This plate joins a resin pump to a robot arm. Datum: pump axis in the front face; x toward the arm, y up.
- Arm: six 6 mm holes, x 70.5 and 90.5, y −22.5, 17.5 and 57.5.
- Motor behind: 42.3 mm square, its face 7 mm behind the datum; 22 mm pilot; four M3 on a 31 mm square.
- Six 5 mm sleeves at (±40, 0) and (±22.25, ±33.24), 7 mm flanges behind, 2 mm thick; they centre the pump on the motor.
- Needle holder in front: M3 screws reaching 10 mm deep, at x −89, −71.7, −54.4, −37.1, y 48.5 and 38.5 (lower first one x −87.5), and (−71.7, 28.5); 3 mm dowels at (−80.5, 49) and (−45.5, 35.5).
- M3 fixings: battery (53.5, 56), board (−80, 28.5).
- Two leads pass through near (−36, 24).
- A hand pushes 100 N backward at (−71.7, 43.5).
- The pump must show through. One a year.

The hand acts 142 mm from the first arm bolts. In a 100 mm wide, 10 mm thick plate with three 6 mm holes, that gives 14,200 / (82 × 10² / 6) = 10 MPa, about 20 beside the holes. Clear acrylic breaks near 70, so it serves and lets the pump show.

A laser cuts the outline and the window for the leads. Inside corners of the outline have 3 mm radii, so that no crack starts there.

The motor's face lies 7 mm deep, so a 43.3 mm square pocket takes 3 mm off the back. The pilot hole and sleeve holes are sized in one clamping, which centres the pump on the motor.

Acrylic threads would strip. The holder's screws get 4 mm holes for brass inserts, 7 mm deep from behind, so that an insert that slips is stopped by the 3 mm left in front. The sleeves' flanges sit in 7.2 mm seats. Two spare 4 mm holes lie below the holder.

The model, in build123d:

```python
"""Mounting plate. 100 N on the holder bend it with 10 MPa at the first row of bolts, about 20 beside their holes; acrylic breaks at 70."""

from math import radians, sqrt, tan
from build123d import *

M3_CLEAR = 3.4
LEAD_IN = 0.3
INSERT_D = 4
INSERT_DEPTH = 7
PLATE_T = 10
HEX_CORNER, HEX_FLAT, HEX_HALF_SIDE, HEX_ROUND = 48, 42, 25, 7
SCREW_CIRCLE, SCREW_PAIR = 80, 44.5
SCREW_X = SCREW_PAIR / 2
SCREW_Y = sqrt((SCREW_CIRCLE / 2) ** 2 - SCREW_X**2)
HOUSING_SCREWS = [(-SCREW_CIRCLE / 2, 0), (-SCREW_X, -SCREW_Y), (SCREW_X, -SCREW_Y), (SCREW_CIRCLE / 2, 0)]
BLOCK_SCREWS = [(-SCREW_X, SCREW_Y), (SCREW_X, SCREW_Y)]
SLEEVE_D = 5
SLEEVE_FLANGE_T = 2
SLEEVE_SEAT_D = 7.2
MOTOR_SQUARE = 31
PILOT_D = 22
MOTOR_WEB, MOTOR_POCKET, MOTOR_POCKET_R = 7, 43.3, 5  # the motor's seat is milled to a size from the plate's front face
MOTOR_SCREWS = [(i * MOTOR_SQUARE / 2, j * MOTOR_SQUARE / 2) for i in (-1, 1) for j in (-1, 1)]
NEEDLE_Y = 43.5
BLOCK_TOP = 53
NOSE_TOP_X, NOSE_FOOT_X, HOLDER_FOOT = -95, -90, 20.5
NOTCH_FOOT_X, NOTCH_TOP_X = -59, -53.5
COLUMN_X, COLUMN_PITCH, ROW_PITCH, NOSE_SETBACK = -89, 17.3, 10, 1.5
COLUMNS = [COLUMN_X + k * COLUMN_PITCH for k in range(4)]
ROWS = [NEEDLE_Y + ROW_PITCH / 2 - k * ROW_PITCH for k in range(3)]
HOLDER_SCREWS = [*((x, ROWS[0]) for x in COLUMNS), (COLUMN_X + NOSE_SETBACK, ROWS[1]), *((x, ROWS[1]) for x in COLUMNS[1:]), (COLUMNS[1], ROWS[2])]
DOWELS = [(-80.5, 49), (-45.5, 35.5)]  # pressed into the needle holder, free in this plate
DOWEL_FREE = 3.05
PLATE_REAR_X, PLATE_W, MOUNT_AT = 100.5, 100, (80.5, 17.5)
MOUNT_D, MOUNT_PITCH = 6, (20, 40)
MOUNT_HOLES = [(MOUNT_AT[0] + i * MOUNT_PITCH[0] / 2, MOUNT_AT[1] - i * j * MOUNT_PITCH[1]) for i in (-1, 1) for j in (-1, 0, 1)]
PLATE_TOP, PLATE_FOOT = MOUNT_AT[1] + PLATE_W / 2, MOUNT_AT[1] - PLATE_W / 2
SHOULDER_X, SHOULDER_ANGLE = 60.5, 30
STRUT_FOOT = (-50, -18.5)
PLATE_INSIDE_R = 3  # no crack starts at an inside corner
SPARE_D, SPARE_HOLES = 4, [(-65.5, 10.5), (-55, 0)]
WIRE_WAY_X, WIRE_WAY_Y, WINDOW_TOP, WINDOW_R = -24, 20, 28.5, 1.5  # the window runs on under the housing
PACK_SCREW = (53.5, 56)
DRIVER_INSERT = (-80, 28.5)


def hex_x(y):
    """Half the housing's width at height y."""
    return HEX_CORNER - abs(y) * (HEX_CORNER - HEX_HALF_SIDE) / HEX_FLAT


def on_face(points, z):
    return Locations(*((x, y, z) for x, y in points))


def from_behind(points, z):
    return Locations(*(Plane((x, y, z), z_dir=(0, 0, -1)) for x, y in points))


def near(shapes, points):
    return [min(shapes, key=lambda s: (s.center() - Vector(p)).length) for p in points]


def hexagon_outline():
    with BuildSketch() as outline:
        half = [(HEX_HALF_SIDE, -HEX_FLAT), (HEX_CORNER, 0), (HEX_HALF_SIDE, HEX_FLAT)]
        Polygon(*half, *((-x, -y) for x, y in half), align=None)
        fillet(outline.vertices(), HEX_ROUND)
    return outline.sketch


def plate_outline():
    hexagon = hexagon_outline()
    shoulder_foot = SHOULDER_X - (PLATE_TOP - BLOCK_TOP) / tan(radians(SHOULDER_ANGLE))
    strut_root = (HEX_CORNER + NOTCH_FOOT_X + HOLDER_FOOT) / (1 + (HEX_CORNER - HEX_HALF_SIDE) / HEX_FLAT)
    with BuildSketch() as window:
        Polygon((NOTCH_FOOT_X, HOLDER_FOOT), (-hex_x(strut_root), strut_root), (-hex_x(WIRE_WAY_Y), WIRE_WAY_Y), (WIRE_WAY_X, WIRE_WAY_Y),
                (WIRE_WAY_X, WINDOW_TOP), (NOTCH_TOP_X - 1, WINDOW_TOP), align=None)
        fillet(window.vertices(), WINDOW_R)
    with BuildSketch() as outline:
        Polygon((NOSE_TOP_X, BLOCK_TOP), (NOSE_FOOT_X, HOLDER_FOOT), STRUT_FOOT, (0, STRUT_FOOT[1]), (0, PLATE_FOOT), (PLATE_REAR_X, PLATE_FOOT),
                (PLATE_REAR_X, PLATE_TOP), (SHOULDER_X, PLATE_TOP), (shoulder_foot, BLOCK_TOP), align=None)
        add(hexagon)
        inside = [(shoulder_foot, BLOCK_TOP), (-hex_x(STRUT_FOOT[1]), STRUT_FOOT[1]), (hex_x(PLATE_FOOT), PLATE_FOOT)]
        fillet(near(outline.vertices(), inside), PLATE_INSIDE_R)
        add(window.sketch, mode=Mode.SUBTRACT)
    return outline.sketch


def motor_pocket():
    with BuildSketch() as pocket:
        RectangleRounded(MOTOR_POCKET, MOTOR_POCKET, MOTOR_POCKET_R)
    return pocket.sketch


outline, pocket = plate_outline(), motor_pocket()
with BuildPart() as plate:
    extrude(outline, -PLATE_T, dir=(0, 0, 1))
    extrude(Pos(0, 0, -PLATE_T) * pocket, PLATE_T - MOTOR_WEB, dir=(0, 0, 1), mode=Mode.SUBTRACT)
    with from_behind([(0, 0)], -MOTOR_WEB):
        CounterSinkHole(PILOT_D / 2, PILOT_D / 2 + LEAD_IN, counter_sink_angle=90)
    with on_face(MOUNT_HOLES, 0):
        Hole(MOUNT_D / 2)
    with on_face(MOTOR_SCREWS + [PACK_SCREW], 0):
        Hole(M3_CLEAR / 2)
    with from_behind(HOLDER_SCREWS, -PLATE_T):
        CounterBoreHole(M3_CLEAR / 2, INSERT_D / 2, INSERT_DEPTH)
    with from_behind([DRIVER_INSERT], -PLATE_T):
        Hole(INSERT_D / 2, INSERT_DEPTH)
    with from_behind(HOUSING_SCREWS + BLOCK_SCREWS, -PLATE_T):
        CounterBoreHole(SLEEVE_D / 2, SLEEVE_SEAT_D / 2, SLEEVE_FLANGE_T)
    with from_behind(HOUSING_SCREWS + BLOCK_SCREWS, SLEEVE_FLANGE_T - PLATE_T):
        CounterSinkHole(SLEEVE_D / 2, SLEEVE_D / 2 + LEAD_IN, counter_sink_angle=90)
    with on_face(DOWELS, 0):
        CounterSinkHole(DOWEL_FREE / 2, DOWEL_FREE / 2 + LEAD_IN, counter_sink_angle=90)
    with on_face(SPARE_HOLES, 0):
        Hole(SPARE_D / 2)

result = plate.part
```
